Cleaning robot's upper body, 100,000 a year. Datum: robot centre on the floor, z up, front −y, left +x. Ahead of y 9.5 it stands on a chassis wall, radius 143, top z 57; behind, it is the outside, radius 160 at z 21, 156 at z 75. A bumper wraps the front as far back as y 5, its lip 147 in inner radius, and moves back 4 mm. Hollow chassis posts have 6 mm seats at z 48: (±63,−112), (88,−20), (−73,−20), (±120,90.5). A scanner, 68 across, bottom z 57.3, has ears 58 mm square about (0,−59), undersides z 64.5, and a 26 mm motor at (−4,−9). A panel lies at z 72.5 on 6 mm hooks: (±60,−96), (±84,−40), (±83,95). Keys, 42 × 19, pass at y −119; board top z 64.6. A tank, 195 wide, top z 65.5, rear rim 67.5, enters from behind; its latch, 12 wide, catches inside the rear wall, up to z 70.3. Fan and speaker face left, y 31–83. Receivers look back from (±105,101,60). Hold down the roller head's pivots (±41,−20,29); stop its roof, z 48, after 4.5°. A folded rubber boot takes the dust from head to tank; its neck, 60 × 16, z 30–46, passes at y 66, just ahead of its flange.

Nearly everything here hangs from one deck, so I mould it in one piece of ABS, open below. The flanks are 2.5 mm thick and the deck under the panel 3 mm.

The scanner sits in a pocket let into the deck, on four bosses of 5.8 mm. Six more bosses reach down to the chassis posts, and screws come up through those. Sockets under the deck take the panel's hooks.

Two ribs end 0.3 mm above the tank and keep it down without rubbing. Two fingers stand over the head's pivots, and a short wall at y 42 meets the rising roof.

Air and sound leave through 136 holes in the left flank, 2.4 mm wide and 1.5 at the edge of the field. They face sideways, so a slide carries their pins; a second slide makes the receivers' holes. Where the mould's halves close on each other under the front, the edge leans 3.2° so that the steel does not scrape.

The part in CadQuery (millimetres):

```python
"""Upper shell."""

import math
import cadquery as cq

WALL, SKIN = 2.0, 2.5
DRAFT, FIT_DRAFT = 0.6, 0.53
PILOT = 2.3
SMALL_PILOT = 1.7
BOSS, SMALL_BOSS = 5.8, 4.4
SHUT_OFF = 3.2  # the lean of an edge along which the halves of a mould shut on each other
ROOT_R, RIB_R = 1, 0.5  # inside corners: half a wall between walls, a quarter at ribs and bosses
SKIRT_R = 160
TOP_R = 156
FRONT_R = 143
SKIRT_Z = 21
SPLIT_Z = 57
CEILING_Z = 69.5
DECK_Z = 72.5
RIM_Z = 75
LEAN = (SKIRT_R - TOP_R) / (RIM_Z - SKIRT_Z)
SHELL_END_Y = 9.5
TOWERS = [(63, -112), (-63, -112), (88, -20), (-73, -20), (120, 90.5), (-120, 90.5)]
TOWER_Z = 48
PANEL_R = 137
PANEL_HOOKS, HOOK_W, HOOK_Z = [(60, -96), (84, -40), (83, 95)], 6, 64.5  # on each side
GRILLE_Y, GRILLE_Z, GRILLE_PITCH, GRILLE_COUNT = 31, 28, 4.2, (17, 8)
KEYS_Y = -119
KEYS_SIZE = (42, 19)
KEY_BOARD_Z = 63
KEY_SCREW_X = 26
BOARD_T = 1.6
REAR_EYE_X, REAR_EYE_Y, REAR_EYE_Z = 105, (101, 109), 60  # the receivers that it docks by
HEAD_PIVOT = (-20, 29)
HEAD_ARM_X = 36.5
FLOAT = 4.5
CHUTE_HALF = 30
CHUTE_Z = (30, 46)
TURRET_Y = -59
SCANNER_Z, SCANNER_EAR_Z, SCANNER_PITCH, SCANNER_MOTOR = 57, 64.5, 58, (-4, 50)
TANK_Y = 68
TANK_NOSE = 42
TANK_HALF = 97.5
TANK_TOP_Z = 63.5
FILTER_AT = (63, 89)
AIR_X = 5
FAN_Z = 44
SCANNER_LEAD = (30, -66)
SIDES = (1, -1)


def shape(corners, z=0.0):
    """A wire at height z through corners (x, y) or (x, y, radius)."""
    points, edges, ends = [cq.Vector(c[0], c[1], z) for c in corners], [], []
    for k, corner in enumerate(corners):
        here = points[k]
        if len(corner) < 3 or not corner[2]:
            ends.append((here, None, here))
            continue
        back, on = (points[k - 1] - here).normalized(), (points[(k + 1) % len(points)] - here).normalized()
        half = math.acos(back.dot(on)) / 2
        run = corner[2] / math.tan(half)
        ends.append((here + back * run, here + (back + on).normalized() * (corner[2] / math.sin(half) - corner[2]), here + on * run))
    for (start, middle, end), following in zip(ends, ends[1:] + ends[:1]):
        if middle is not None:
            edges.append(cq.Edge.makeThreePointArc(start, middle, end))
        if (following[0] - end).Length > 1e-6:
            edges.append(cq.Edge.makeLine(end, following[0]))
    return cq.Wire.assembleEdges(edges)


def rect(x0, x1, y0, y1, r=0.0):
    return [(x0, y0, r), (x1, y0, r), (x1, y1, r), (x0, y1, r)]


def around(x, y, w, h, r=0.0):
    return rect(x - w / 2, x + w / 2, y - h / 2, y + h / 2, r)


def grown(corners, by):
    """The counterclockwise outline offset outward (or inward), with its corners kept."""
    new = []
    for k, corner in enumerate(corners):
        here, before, after = [cq.Vector(*corners[i % len(corners)][:2]) for i in (k, k - 1, k + 1)]
        come, go = (here - before).normalized(), (after - here).normalized()
        step = by / (1 + come.dot(go))
        r = corner[2] if len(corner) > 2 else 0
        if r:
            r += by if come.cross(go).z > 0 else -by
        new.append((here.x + (come.y + go.y) * step, here.y - (come.x + go.x) * step, r))
    return new


def both(*corners):
    """Corners of the half at +x, from front to rear, and their mirror images."""
    return [*corners, *[(-c[0], *c[1:]) for c in reversed(corners)]]


def tapered(corners, ends, start, end):
    """A solid with flat walls between two sharp-cornered outlines."""
    low = [cq.Vector(c[0], c[1], start) for c in corners]
    high = [cq.Vector(c[0], c[1], end) for c in ends]
    walls = [[low[k - 1], low[k], high[k], high[k - 1]] for k in range(len(low))]
    faces = [cq.Face.makeFromWires(cq.Wire.makePolygon(points, close=True)) for points in [low, high, *walls]]
    return cq.Solid.makeSolid(cq.Shell.makeShell(faces))


def prism(corners, start, end, draft=DRAFT, axis="Z"):
    """The outline drawn from start to end, narrowing by draft. Along Y it is drawn in (x, z)."""
    plane, sign = {"Z": ("XY", 1), "Y": ("XZ", -1)}[axis]
    start, end = sign * start, sign * end
    if draft:
        ends = grown(corners, -abs(end - start) * math.tan(math.radians(draft)))
        if any(r for _, _, r in ends):
            solid = cq.Solid.makeLoft([shape(corners, start), shape(ends, end)], True)
        else:
            solid = tapered(corners, ends, start, end)
    else:
        solid = cq.Solid.extrudeLinear(cq.Face.makeFromWires(shape(corners, start)), cq.Vector(0, 0, end - start))
    return solid if axis == "Z" else solid.moved(cq.Plane.named(plane).location)


def post(x, y, d, start, end, draft=DRAFT):
    near, far = d / 2, d / 2 - abs(end - start) * math.tan(math.radians(draft))
    if end < start:
        start, end, near, far = end, start, far, near
    return cq.Solid.makeCone(near, far, end - start, cq.Vector(x, y, start), cq.Vector(0, 0, 1))


def rod(x, y, d, start, end):
    return cq.Solid.makeCylinder(d / 2, abs(end - start), cq.Vector(x, y, min(start, end)), cq.Vector(0, 0, 1))


def pilot(x, y, d, start, end):
    """A screw's hole: straight for 3.8 diameters from its mouth, drafted beyond."""
    if abs(end - start) <= 3.9 * d:
        return rod(x, y, d, start, end)
    turn = start + math.copysign(3.8 * d, end - start)
    return rod(x, y, d, start, turn).fuse(post(x, y, d, turn, end, FIT_DRAFT)).Solids()[0]


def block(x0, x1, y0, y1, z0, z1):
    return prism(rect(x0, x1, y0, y1), z0, z1, 0)


def turned(*corners):
    """A profile (radius, z) revolved about Z, with its seam to the rear."""
    profile = cq.Face.makeFromWires(shape(corners).moved(cq.Plane.named("XZ").location))
    solid = cq.Solid.revolve(profile, 360.0, cq.Vector(0, 0, 0), cq.Vector(0, 0, 1))
    return solid.moved(cq.Location(cq.Vector(0, 0, 0), cq.Vector(0, 0, 1), 103))


def paired(*solids):
    return [*solids, *[s.mirror("YZ") for s in solids]]


def group(*solids):
    return cq.Workplane("XY").newObject(solids)


def inside_corners(part, known=frozenset()):
    """The edges, except the known ones, in which two faces of the part meet in a sharp inside corner."""
    sides, found = {}, []
    for face in part.Faces():
        for edge in face.Edges():
            if hash(edge) not in known:
                sides.setdefault(hash(edge), (edge, []))[1].append(face)
    for edge, faces in sides.values():
        if len(faces) < 2:
            continue
        middle = edge.positionAt(0.5)
        one, other = faces[0].normalAt(middle), faces[-1].normalAt(middle)
        # out of the one face and behind the other there is material only at an inside corner
        if one.cross(other).Length > 0.3 and part.isInside(middle + (one - other) * 0.02):
            found.append(edge)
    return found


def blend(body, features, radius=ROOT_R, cut=False):
    """Adds or cuts the features, and rounds the inside corners that they make."""
    known = {hash(e) for e in body.val().Edges()}
    body = body.cut(group(*features)) if cut else body.union(group(*features))
    return body.newObject(inside_corners(body.val(), known)).fillet(radius).clean()


def footed(corners, floor, top, draft=DRAFT, radius=ROOT_R):
    """The outline drawn up from a floor, with its root rounded; a sole under it sinks into that floor."""
    reach = radius + 0.1
    sole = prism([(x, y, r or reach) for x, y, r in grown(corners, reach)], floor, floor - math.copysign(1.6, top - floor), 0)
    feature = prism(corners, floor, top, draft).fuse(sole).Solids()[0]
    return feature.fillet(radius, inside_corners(feature))


def finger(corners, tip):
    """Hangs from the ceiling, with the outline at its tip."""
    root = grown(corners, (CEILING_Z - tip) * math.tan(math.radians(DRAFT)))
    return footed(root, CEILING_Z, tip, radius=RIB_R)


def skin(inset=0.0):
    """The rear body: a cone with a rounded rim, dished toward the top panel."""
    foot, deck, rim, crease = (SKIRT_Z - 1, CEILING_Z, 1.5, 6) if inset else (SKIRT_Z, DECK_Z, 3, 0)
    return turned((0, foot), (SKIRT_R - inset + LEAN * bool(inset), foot), (TOP_R - inset + LEAN * inset, RIM_Z - inset, rim), (151 - inset / 2, RIM_Z - inset, crease), (PANEL_R + 1, deck, crease), (0, deck))


def shell_plan(inset, z, grow):
    """Behind the bumper the shell is set back, and it sweeps out to the rim at the bumper's ends."""
    front, end_y, sweep, far = FRONT_R - inset + grow, SHELL_END_Y + inset - grow, 7 + inset - grow, 170 + grow
    centre = cq.Vector(math.sqrt((front + sweep) ** 2 - (end_y - sweep) ** 2), end_y - sweep)
    touch = centre.normalized() * front
    middle = centre + (cq.Vector(0, 1) - centre.normalized()).normalized() * sweep
    return (
        cq.Workplane("XY", origin=(0, 0, z))
        .moveTo(touch.x, touch.y)
        .threePointArc((middle.x, middle.y), (centre.x, end_y))
        .lineTo(far, end_y)
        .lineTo(far, far)
        .lineTo(-far, far)
        .lineTo(-far, end_y)
        .lineTo(-centre.x, end_y)
        .threePointArc((-middle.x, middle.y), (-touch.x, touch.y))
        .threePointArc((0, -front), (touch.x, touch.y))
        .close()
        .val()
    )


def shell_prism(inset):
    top, bottom = 80, 15
    return cq.Solid.makeLoft([shell_plan(inset, top, 0), shell_plan(inset, bottom, (top - bottom) * math.tan(math.radians(DRAFT)))], True)


def shell_front():
    """Under the front of the shell, where the chassis' wall takes over."""
    return post(0, 0, 2 * (FRONT_R + 1), SPLIT_Z, 15, -SHUT_OFF)


def lead_notches():
    """For the cliff sensors' leads"""
    notch = prism(around(0, -FRONT_R, 7, 8), SPLIT_Z + 4.5, 15, -SHUT_OFF)
    return paired(notch.moved(cq.Location(cq.Vector(0, 0, 0), cq.Vector(0, 0, 1), 60)))


def scanner_screws():
    return [(x * SCANNER_PITCH / 2, TURRET_Y + y * SCANNER_PITCH / 2) for x in SIDES for y in SIDES]


def scanner_pocket():
    x, y = SCANNER_MOTOR[0], TURRET_Y + SCANNER_MOTOR[1]
    near, far = TURRET_Y - 37.5, TURRET_Y + 37.5
    return [(-37.5, near, 8), (37.5, near, 8), (37.5, far, 8), (x + 17, far, 3), (x + 17, y + 14, 13), (x - 17, y + 14, 13), (x - 17, far, 3), (-37.5, far, 8)]


def grille_holes():
    columns, rows = GRILLE_COUNT
    return [(GRILLE_Y + i * GRILLE_PITCH, GRILLE_Z + (j + i % 2 / 2) * GRILLE_PITCH, 1.5 if i in (0, columns - 1) or j in (0, rows - 1) else 2.4) for i in range(columns) for j in range(rows)]


def grille_pins():
    pins = []
    for y, z, d in grille_holes():
        start = math.sqrt((SKIRT_R - SKIN - 0.25 - (z + d / 2 - SKIRT_Z) * LEAN) ** 2 - (y + d / 2) ** 2)
        pins.append(cq.Solid.makeCylinder(d / 2, 165 - start, cq.Vector(start, y, z), cq.Vector(1, 0, 0)))
    return pins


def rear_eye_pins():
    start = REAR_EYE_Y[1] + 1.5
    return [cq.Solid.makeCylinder(2.3, 122 - start, cq.Vector(s * REAR_EYE_X, start, REAR_EYE_Z), cq.Vector(0, 1, 0)) for s in SIDES]


def flank_place(z=0.0):
    """x along the tank's slanting left side toward the rear, y into the tank."""
    return cq.Location(cq.Vector(*FILTER_AT, z), cq.Vector(0, 0, 1), 45)


pivot_y, pivot_z = HEAD_PIVOT
stop_y = 42
stop_z = pivot_z + (CHUTE_Z[1] + WALL - pivot_z) / math.cos(math.radians(FLOAT)) + (stop_y - pivot_y) * math.tan(math.radians(FLOAT))

shell = cq.Workplane(obj=skin().intersect(shell_prism(0.2)))
shell = blend(shell, [skin(SKIN).intersect(shell_prism(SKIN + 0.2))], cut=True)
shell = shell.cut(group(shell_front()))
shell = shell.cut(group(prism(both((TANK_HALF + 1.3, 10), (TANK_HALF + 0.5, TANK_TOP_Z + 4.5, 1)), 100, 170, 0, "Y")))

# Scanner pocket with its bosses
shell = blend(shell, [prism(grown(scanner_pocket(), SKIN), DECK_Z - 1, SCANNER_Z - WALL)])
shell = blend(shell, [prism(scanner_pocket(), DECK_Z + 1, SCANNER_Z)], cut=True)
shell = blend(shell, [post(x, y, BOSS, SCANNER_EAR_Z, SCANNER_Z - 1, -DRAFT) for x, y in scanner_screws()], RIB_R)

# Walls of the tank bay, and ribs that keep the tank down
reach = 48
bay = both((TANK_NOSE + 1.5, TANK_Y - 3.4), (TANK_NOSE + 1.5 + reach, TANK_Y - 3.4 + reach))
bay[2:2] = [(TANK_NOSE + reach, TANK_Y - 2 + reach), (TANK_NOSE + 0.7, TANK_Y - 1.3), (-TANK_NOSE - 0.7, TANK_Y - 1.3), (-TANK_NOSE - reach, TANK_Y - 2 + reach)]
shell = blend(shell, [prism(bay, DECK_Z - 1, 28)])
neck = both((CHUTE_HALF + 2.5, 26), (CHUTE_HALF + 0.6, 31), (CHUTE_HALF + 0.4, CHUTE_Z[1] + 0.3, 3))
shell = shell.cut(group(prism(neck, 60, 70, 0, "Y")))  # it takes the boot's neck, between the last fold and the flange
shell = shell.cut(group(
    prism(rect(AIR_X - 26, AIR_X + 26, -6, 2), FAN_Z + 3, 20, -DRAFT).moved(flank_place()),
    prism(rect(-96, -55, 60, 125), 42, 20, -DRAFT),
))
shell = blend(shell, paired(prism(rect(24, 25.4, TANK_Y - 2, 140), DECK_Z - 1, TANK_TOP_Z + WALL + 0.3)), RIB_R)
ribs = [*[around(s * 68.6, -71, 1.3, 90) for s in SIDES], *[around(s * 83, -80.6, 89, 1.3) for s in SIDES], around(0, 22.6, 224, 1.3)]
shell = shell.union(group(*[footed(rib, CEILING_Z, 66, radius=RIB_R).intersect(rod(0, 0, 2 * FRONT_R - 2, 60, 80)) for rib in ribs]))

# Bosses, sockets for the panel's hooks, fingers over the head's trunnions, and its upper stop
shell = blend(shell, [post(x, y, BOSS, TOWER_Z, DECK_Z + (1 if math.hypot(x, y) > PANEL_R else -1), -DRAFT) for x, y in TOWERS], RIB_R)
shell = shell.union(group(*[post(s * KEY_SCREW_X, KEYS_Y, SMALL_BOSS, KEY_BOARD_Z + BOARD_T, DECK_Z - 1, -DRAFT) for s in SIDES]))
shell = shell.union(group(
    *paired(finger(around(HEAD_ARM_X + 4.3, pivot_y, 2, 4), pivot_z + 2.7)),
    finger(rect(-12, 12, stop_y - 1.4, stop_y), stop_z),
))
shell = shell.union(group(*paired(*[footed(around(x, y, 5.6, HOOK_W + 3.9, 1), CEILING_Z, HOOK_Z, radius=RIB_R) for x, y in PANEL_HOOKS])))

# Slots for the rear receivers
slot = prism(rect(REAR_EYE_X - 3.9, REAR_EYE_X + 3.9, REAR_EYE_Y[0] - 1.3, 125), REAR_EYE_Z - 3, RIM_Z - 1, -DRAFT).intersect(skin(1))
slot = slot.cut(
    prism(rect(REAR_EYE_X - 2.55, REAR_EYE_X + 2.55, REAR_EYE_Y[0] - 0.05, 126), RIM_Z, 50, -FIT_DRAFT),
    block(REAR_EYE_X - 1, REAR_EYE_X + 1, 95, 102, 50, REAR_EYE_Z + 4),
)
shell = shell.union(group(*paired(slot)))
shell = shell.cut(group(
    *[pilot(x, y, PILOT, TOWER_Z, CEILING_Z) for x, y in TOWERS],
    *[pilot(x, y, PILOT, SCANNER_EAR_Z, 54) for x, y in scanner_screws()],
))
shell = shell.cut(group(*[pilot(s * KEY_SCREW_X, KEYS_Y, SMALL_PILOT, KEY_BOARD_Z + BOARD_T, CEILING_Z + 0.5) for s in SIDES]))
shell = shell.cut(group(*paired(*[prism(around(x, y, 2.5, HOOK_W + 0.8), DECK_Z + 1, HOOK_Z - 1) for x, y in PANEL_HOOKS])))
shell = shell.cut(group(
    prism(around(0, KEYS_Y, KEYS_SIZE[0] + 0.6, KEYS_SIZE[1] + 0.6, 9.7), 65, 80, 0),
    prism(around(SCANNER_LEAD[0], SCANNER_LEAD[1] + 5, 8, 16, 1), 50, 60, 0),
    *rear_eye_pins(),
))
shell = shell.cut(group(*grille_pins(), *lead_notches()))

result = shell
```
